On the top of an instrument's hinged front flap sits a finger grip, which must also hold down a loose sliding door behind the flap whenever the flap is shut. Take the flap's rear edge as datum, heights from its top face. The flap is flat for 27 mm forward of that edge. The door starts 1 mm behind it at the same height, and from 3 mm behind it carries a 2 mm plastic inlay. The flap swings forward and up at this point, against a 10 N magnet; allow 30 N from a careless hand. A tray turns 19 mm above the flap. Gloved fingers, reagent drips and disinfectant reach the part. Production is 200 a year.

One small piece has an overhang on both sides: a lip for the finger in front and a tongue over the door behind. A mould for that at 200 a year isn't worth its price, and printing in PA12 needs no tool. It is painted and glued on.

The foot is 26 mm wide and 8.5 mm long and ends 0.5 mm short of the flap's edge. The tongue reaches 7 mm past that edge, so it covers 4 mm of the inlay, and runs 0.3 mm above it: the door is held but doesn't bind. As the flap opens, the tongue lifts away.

The lip projects 4 mm, with 6.5 mm under it for a fingertip. At 2.5 mm thick it carries 30 N x 4 mm over 27 mm³, about 4 N/mm², low for PA12. The whole tab is 9 mm high, which leaves 10 mm under the tray. Its front corners are rounded to 4 mm for gloves.

The part in CadQuery (millimetres):

```python
"""Door tab. It stands on the flap, and its tongue holds the slide door down.

The tab's y counts rearward from a line 3 mm in front of the flap's rear edge, and z upward from the flap's top face.
"""

import cadquery as cq

RING_T = 2
HATCH_Y = (-166, -80)
HATCH_GAP = 1
TAB, TAB_Y = (26, 20, 9), -170
FLAP_Y = HATCH_Y[0] - HATCH_GAP

(w, d, h), foot, tongue = TAB, FLAP_Y - TAB_Y - 0.5, RING_T + 0.3

plan = (
    cq.Workplane("XY")
    .box(w, d, h, centered=(True, True, False))
    .edges("|Z and <Y")
    .fillet(4)
)

tab = (
    cq.Workplane("YZ")
    .polyline([(foot, 0), (foot, tongue), (d / 2, tongue), (d / 2, h), (-d / 2, h), (-d / 2, h - 2.5), (-6, h - 2.5), (-6, 0)])
    .close()
    .extrude(w / 2, both=True)
    .edges("|X and >Y and >Z")
    .fillet(3)
    .edges("|X")
    .filter(lambda e: e.Center().y < -5 and e.Center().z > h / 2)
    .fillet(1)
    .intersect(plan)
)

result = tab
```
